Design the hub that joins a split steel rim to a driven axle on an outdoor vehicle; 80 a year are needed. Datum is the axle's shoulder, 30 mm across, against which the hub sits. From there the axle's seat is 20 mm in diameter and 27.5 mm long, with a 6 × 6 × 25 mm parallel key that stands 2.5 mm proud. A 30 mm end washer, drawn up by a screw in the axle, must clamp the hub against the shoulder. The rim is 4 mm thick in all and lies from 0 to 4 mm from the datum. It has a 64 mm bore and four M6 clearance holes on a 76 mm circle, with the screws entering from the datum side. Nuts on a 126 mm circle stand on its outer side, 11.5 mm across their corners. The hub passes 60 N m both ways, 590 N of weight and 410 N sideways, in mud and water.

The key decides the material. At 60 N m it pushes with 6 kN on a side 2.5 mm high and 19 mm long between its round ends, or 126 MPa. Aluminium would have little margin under reversing torque; C45 takes it. The hub is turned, its keyway broached, and the whole zinc-plated against mud.

A 63.8 mm spigot, 4 mm long, centres the rim, which then bears on an 88 mm flange. Bore, spigot and rim face are cut in one chucking, so the wheel runs true. The flange is 6 mm thick and tapped M6, which gives the screws a full diameter of thread. At 88 mm it stays well inside the rim's nuts.

Outside the flange the barrel narrows to 36 mm, which leaves about 5 mm of steel over the 2.8 mm deep keyway. The hub is 28 mm long, half a millimetre more than the axle's seat, so that the end washer clamps the hub and not the axle's end.

CAD program (build123d, mm):

```python
"""Wheel hub. z runs along the axle, outward from the vehicle; the axle's shoulder, which is the brief's datum, lies at z = 61 (HUB_FROM)."""

import math
from build123d import *

TRACK = 566
BODY_W = 440
WALL_X = BODY_W / 2
SEAT_D = 20
BEARING_W = 12
BEARING_SPAN = 50
SEAL_W = 7
INNER_BEARING = -10
OUTER_BEARING = INNER_BEARING + BEARING_SPAN
SHOULDER = OUTER_BEARING + BEARING_W
HOUSING_TO = SHOULDER + 1 + SEAL_W
HUB_FROM, HUB_L, HUB_D, HUB_FLANGE_D, HUB_FLANGE_T = HOUSING_TO + 1, 28, 36, 88, 6
HUB_TO = HUB_FROM + HUB_L
HUB_KEY = (6, 25, 3.5, 2.8)  # DIN 6885: width, length, depth in the shaft, depth in the hub
WHEEL_MID = TRACK / 2 - WALL_X
RIM_T = 2
RIM_BORE = 64
RIM_PCD = 76
UP = (Align.CENTER, Align.CENTER, Align.MIN)


def ring_of(diameter, count, first=0):
    return [(diameter / 2 * math.cos(a), diameter / 2 * math.sin(a)) for a in (math.radians(first + 360 * k / count) for k in range(count))]


HUB_FACE = WHEEL_MID + RIM_T  # the rim bears here
HUB_OUTSIDE = [
    (RIM_BORE / 2 - 0.6, HUB_FROM), (RIM_BORE / 2 - 0.1, HUB_FROM + 0.5), (RIM_BORE / 2 - 0.1, HUB_FACE), (HUB_FLANGE_D / 2, HUB_FACE),
    (HUB_FLANGE_D / 2, HUB_FACE + HUB_FLANGE_T), (HUB_D / 2 + 2, HUB_FACE + HUB_FLANGE_T), (HUB_D / 2, HUB_FACE + HUB_FLANGE_T + 2),
    (HUB_D / 2, HUB_TO - 1), (HUB_D / 2 - 1, HUB_TO)]
HUB_BORE = [(SEAT_D / 2 + 0.5, HUB_FROM), (SEAT_D / 2, HUB_FROM + 0.5), (SEAT_D / 2, HUB_TO - 0.5), (SEAT_D / 2 + 0.5, HUB_TO)]
RIM_BOLTS = ring_of(RIM_PCD, 4, 45)

with BuildPart() as hub:
    with BuildSketch(Plane.XZ):
        Polygon(*HUB_OUTSIDE, *HUB_BORE[::-1], align=None)
    revolve(axis=Axis.Z)
    Box(HUB_KEY[0], SEAT_D / 2 + HUB_KEY[3], HUB_TO, align=(Align.CENTER, Align.MIN, Align.MIN), mode=Mode.SUBTRACT)
    with Locations(*[(x, y, HUB_FACE) for x, y in RIM_BOLTS]):
        Cylinder(3, HUB_FLANGE_T, align=UP, mode=Mode.SUBTRACT)  # tapped M6

result = hub.part
```
